1,200 a year are needed of a fixing that joins a vehicle's formed ABS body shell to its steel posts, without any screw showing outside.

Take the screw's axis and the post's face as datum.

- The post is a 25 mm square tube. An M6 screw comes through a 6.6 mm hole in its wall, square to the face, and stands out 10 mm.
- The shell's inner face runs alongside, 60 mm from the screw's axis at the post, and closes in by 3 degrees further out. Its position may stray by a few tenths.
- Six fixings hold a shell. Staff push a dead vehicle by it with 600 N, so each takes 100 N along its screw.
- The shell comes off for repair several times in its life.
- The same piece should fit left and right.
- Temperatures from -10 °C to a sun-heated panel.

Adhesive leaves the outside clean, so the block is glued to the shell and screwed to the post. ABS bonds well to an ABS shell and grows with it. At 1,200 a year a small injection mould pays.

The 100 N acts about 59 mm from the bond and tries to peel it. I therefore make the bonded foot 60 mm long and about 23 mm wide. Between its rounded edges about 56 x 15 mm are flat, and 5.9 N·m gives 0.8 MPa at their end. The foot follows the shell's 3 degrees, 0.1 mm short of it for the adhesive. Where the shell strays outward, the adhesive is thicker; where it strays inward, the block moves over with it by up to 0.3 mm, the play of the M6 screw in its 6.6 mm hole.

At the screw the block is 19 mm deep. A 13 mm boss has a tapered hole, 7.1 mm wide and 16 mm deep, for a heat-set M6 insert, since a thread in plain ABS would wear out with repeated removal.

The rest is hollow, with 2.5 mm walls, and open toward the post, so that it cools evenly and leaves the mould that way. It is symmetrical top to bottom; turned over, it fits the other side.

The part in FreeCAD (millimetres):

```python
"""Shell block. Glued to the shell's inner face."""

import math

import FreeCAD as App
import Part
from FreeCAD import Vector

HALF_W = 410
SEAM_X = 519
WALL = 3
DRAFT = 3
TOWER_TUBE = 25
SIDE_RAIL_Y = 345
TOWER_X = 540


def prism(points, direction):
    """Feature: an outline extruded along an axis."""
    return Part.Face(Part.makePolygon(points + points[:1])).extrude(direction)


def side_y(x, inset=0):
    """The half width of a shell's side, which leans in for draft."""
    return HALF_W - (x - SEAM_X) * math.tan(math.radians(DRAFT)) - inset / math.cos(math.radians(DRAFT))


BLOCK_WALL, BLOCK_FILLET, BOSS_D, INSERT_HOLE, INSERT_DEPTH = 2.5, 1.25, 13, 7.1, 16


def tapered(diameter, depth, taper):
    """A round feature along x from the origin, narrowing by the taper angle."""
    radius = diameter / 2
    end_radius = radius - depth * math.tan(math.radians(taper))
    return Part.makeCone(radius, end_radius, depth, Vector(0, 0, 0), Vector(1, 0, 0))


def insert_hole(depth):
    """Feature: the tapered hole for a heat-set insert."""
    return tapered(INSERT_HOLE, depth, 0.55)


x = TOWER_X + TOWER_TUBE / 2
reach = lambda dx: side_y(x + dx, WALL + 0.1) - SIDE_RAIL_Y

side = [(0, -12), (19, -11.5), (19, 20), (60, reach(60) - 10), (60, reach(60)), (0, reach(0))]
top = [(0, -12), (60, -11), (60, 11), (0, 12)]
lug = prism([Vector(u, v, -12) for u, v in side], Vector(0, 0, 24))
lug = lug.common(prism([Vector(u, -20, v) for u, v in top], Vector(0, 100, 0))).Solids[0]

edges = [e for e in lug.Edges if e.CenterOfMass.x > 1]
lug = lug.makeFillet(BLOCK_WALL + BLOCK_FILLET, edges).Solids[0]
opening = min(lug.Faces, key=lambda f: f.CenterOfMass.x)
lug = lug.makeThickness([opening], -BLOCK_WALL, 1e-4, True)

lug = lug.fuse(tapered(BOSS_D, INSERT_DEPTH + 1, -1)).removeSplitter()
lug = lug.cut(insert_hole(INSERT_DEPTH))

result = lug
Part.show(result)
```
